- What it does: lands on a thin steel insert, presses it home, and carries three fingers that bend the insert's tabs.
- Datum: the landing face, on the tool's axis.
- Above, at 21 mm: a disc with a central seat 22 mm wide and 1.5 mm deep. M3 screws come down at 7.5 mm radius, at 50, 170 and 290 degrees, and reach 7 mm in from the seat's floor.
- Fingers: 4 mm thick, lower ends rounded to 3 mm, on 2.96 mm pins at 28 mm radius and 5.5 mm height, at the same three angles. The pins have 8.3 mm between head and clip. Each finger tilts from 6 to 25 degrees outward.
- On the insert, six 2 mm studs at 18 mm radius stand 1.2 mm high and must not be touched.
- Loads: 346 N on the landing face; 3,900 N inward on a blocked finger's pin.
- 20 are needed a year.

One milled piece does both jobs: a round hub, 21.96 mm across, with three forked arms. Each fork has a 4.2 mm gap for its finger and is 8.2 mm wide, to suit the pins. That leaves cheeks only 2 mm thick. A blocked finger's pin would press on them with 3,900 / (2 x 2 x 3) = 325 MPa, so I use 7075. The pivot holes are cross-reamed in a jig, with 2 mm of metal above and below them.

The landing pad ends at 15.5 mm radius, 1.5 mm inside the studs. Beyond it the arms are relieved by 2 mm and pass 0.8 mm over the studs. Hub and arm roots offer over 400 mm², so the insert sees less than 1 MPa.

The hub rises 22.5 mm, of which 1.5 mm enters the disc's seat with 0.04 mm of play. Its three M3 threads are 8 mm deep. The arms' roots have 3.5 mm fillets.

The model, in CadQuery:

```python
"""Spider. Its hub and the roots of its arms land on the work; the arms' forks carry the fingers."""

import math
import cadquery as cq

PITCH = {2.5: 0.45, 3: 0.5, 4: 0.7, 5: 0.8, 6: 1.0, 8: 1.25, 12: 1.5}  # M12 x 1.5 is the gland thread of IEC 60423
LEAD_IN = 0.5
SMALL_CHAMFER = 0.3
ARM_ANGLES = (50, 170, 290)
SPIDER_HUB_D, SPIDER_H, SPIDER_PAD, SPIDER_ARM_T, SPIDER_FILLET = 22, 21, 2, 7, 3.5
SPIDER_SCREW_R, FORK_ROOT_R = 7.5, 22
SPIDER_SEAT, SPIDER_PLAY, SPIDER_PAD_D = 1.5, 0.04, 31  # the pad reaches out to just inside the studs
SCREW_D, SCREW_DEPTH = 3, 8
FINGER_PIVOT_R = 28
FINGER_T = 4
LINK_T = 2
PIVOT_HOLE = 3
PIVOT_RIM = 3.5
SIDE_PLAY = 0.1
FORK_GAP = FINGER_T + 2 * SIDE_PLAY
FORK_W = FORK_GAP + 2 * LINK_T


def ring(r, angles, about=(0, 0)):
    return [(about[0] + r * math.cos(math.radians(a)), about[1] + r * math.sin(math.radians(a))) for a in angles]


def star(hub_d, arm_w, reach, root_r, height):
    """A round hub with three arms."""
    body = cq.Workplane("XY").circle(hub_d / 2).extrude(height)
    for angle in ARM_ANGLES:
        arm = cq.Workplane("XY").box(reach, arm_w, height, centered=(False, True, False))
        body = body.union(arm.rotate((0, 0, 0), (0, 0, 1), angle))
    roots = body.edges("|Z").filter(lambda e: math.hypot(e.Center().x, e.Center().y) < reach / 2)
    return roots.fillet(root_r)


SPIDER_SCREWS = ring(SPIDER_SCREW_R, ARM_ANGLES)
SPIDER_REACH = FINGER_PIVOT_R + PIVOT_RIM

hub_d = SPIDER_HUB_D - SPIDER_PLAY
arm_top = SPIDER_PAD + SPIDER_ARM_T
hub_top = SPIDER_H + SPIDER_SEAT

fork_gaps = (
    cq.Workplane("XY")
    .polarArray(SPIDER_REACH, ARM_ANGLES[0], 360, 3)
    .slot2D(2 * (SPIDER_REACH - FORK_ROOT_R), FORK_GAP)
    .extrude(arm_top)
)
around_pad = cq.Workplane("XY").circle(2 * SPIDER_REACH).circle(SPIDER_PAD_D / 2).extrude(SPIDER_PAD)
hub = cq.Workplane("XY").circle(hub_d / 2).extrude(hub_top)

spider = (
    star(hub_d, FORK_W, SPIDER_REACH, SPIDER_FILLET, arm_top)
    .cut(fork_gaps)
    .cut(around_pad)
    .union(hub)
    .faces(">Z")
    .edges()
    .chamfer(SMALL_CHAMFER)
)

# screws: the thread, then its deeper pilot
spider = (
    spider.copyWorkplane(cq.Workplane("XY", origin=(0, 0, hub_top)))
    .pushPoints(SPIDER_SCREWS)
    .hole(SCREW_D, SCREW_DEPTH)
    .pushPoints(SPIDER_SCREWS)
    .hole(SCREW_D - PITCH[SCREW_D], SCREW_DEPTH + 3 * PITCH[SCREW_D])
)

# A pivot hole across each of three arms.
pivot_mouth_d = PIVOT_HOLE + 2 * min(LEAD_IN, PIVOT_HOLE / 10)
for a in ARM_ANGLES:
    mouth = ring(FORK_W / 2, [a - 90], ring(FINGER_PIVOT_R, [a])[0])[0]
    side = cq.Plane(
        origin=(*mouth, SPIDER_PAD + SPIDER_ARM_T / 2),
        xDir=(0, 0, 1),
        normal=(*ring(1, [a - 90])[0], 0),
    )
    spider = (
        spider.copyWorkplane(cq.Workplane(side))
        .pushPoints([(0, 0)])
        .cskHole(PIVOT_HOLE, pivot_mouth_d, 90, depth=FORK_W)
    )

result = spider
```
